We need 4,000 latches a year to close the mouth of a steel hook that hangs a tool balancer from an eye of 12 mm bar, indoors in damp air. Taking the pivot as datum, the latch turns on a 4 mm rivet of 17 mm grip through a hook boss 14 mm long, rests when shut against the inside of the hook's nose 8 mm in front and 31 mm above, and swings 45° back toward the shank, which is 13 mm thick and has its near edge 6 to 9 mm behind the pivot. A torsion spring round the boss, 11 mm across, presses a 14 mm leg forward against the latch with 63 N mm; the latch carries no hanging load, only knocks from the bar.

The latch has to straddle the hook, catch the spring's leg and stop at the nose. A channel does all three, laser-cut from 1.2 mm DC01 and bent twice at an inside radius of one thickness. Zinc plating covers the damp air.

- **Width:** 17 mm outside fits the rivet's grip. That leaves 14.6 mm inside, 0.3 mm clear of the boss at each end and 0.8 mm clear of each side of the shank.
- **Back:** its inner face stands 5.8 mm in front of the pivot, just clear of the 5.5 mm coil radius, so the spring's leg lies along it. It runs up 31 mm to meet the nose.
- **Cheeks:** they reach almost 16 mm behind the pivot and stay on both sides of the shank through the whole swing, which guides the latch sideways.
- **Pivot hole:** 4.2 mm turns freely on the rivet. It lies 2.5 mm clear of the bends, with about 2.3 mm of sheet left at the rounded lower edge.

CAD program (build123d, mm):

```python
"""Top latch."""

import math
from build123d import *

TOP_LATCH = dict(pivot=(10, 29), lean=2, opens=45, t=1.2, width=17, back=7, rivet=4, lug=(2.5, 3.5),
                 side=[(3.5, -3), (0, -8, 4), (-16, 16, 1.5), (-12, 20, 1.5), (-3, 19, 10), (3.5, 31)],
                 wire=1, coil_r=5, wrap=1244, legs=(10, 14), start=1.4, coil_at=3.05, preload=43)


def polar(r, angle):
    return r * math.cos(math.radians(angle)), r * math.sin(math.radians(angle))


def outline(corners):
    """A face through corners (x, y) or (x, y, radius)."""
    with BuildSketch() as face:
        Polygon(*[c[:2] for c in corners], align=None)
        for x, y, r in (c for c in corners if len(c) == 3):
            fillet(face.vertices().sort_by_distance((x, y, 0))[0], r)
    return face.sketch


def path(start, heading, moves):
    """A line of straights (a length) and bends (radius, degrees to the left)."""
    at, way = Vector(start), Vector(polar(1, heading))
    with BuildLine() as line:
        for move in moves:
            edge = JernArc(at, way, *move) if isinstance(move, tuple) else Line(at, at + way * move)
            at, way = edge @ 1, edge % 1
    return line.wire()


def strip(start, heading, moves, t):
    """The edge view of a strip, t thick, that is bent along a path."""
    sides = [path(Vector(start) + Vector(polar(d, heading + 90)), heading,
                  [(m[0] - d * math.copysign(1, m[1]), m[1]) if isinstance(m, tuple) else m for m in moves]) for d in (t / 2, -t / 2)]
    ends = [Edge.make_line(sides[0] @ u, sides[1] @ u) for u in (0, 1)]
    return Face(Wire([*sides[0].edges(), *sides[1].edges(), *ends]))


def latch(t, width, back, rivet, side, **_):
    """A channel, bent at a radius of one thickness, whose cheeks straddle the hook."""
    with BuildPart() as channel:
        extrude(strip((back - t / 2, 0), 90, [width / 2 - 2 * t, (1.5 * t, 90), 30], t), amount=40, both=True)
        mirror(about=Plane.XZ)
        with BuildSketch(Plane.XZ):
            add(outline([(back + 1, side[0][1]), *side, (back + 1, side[-1][1])]))
            Circle(rivet / 2 + 0.1, mode=Mode.SUBTRACT)
        extrude(amount=width, both=True, mode=Mode.INTERSECT)
    return channel.part


result = latch(**TOP_LATCH)
```
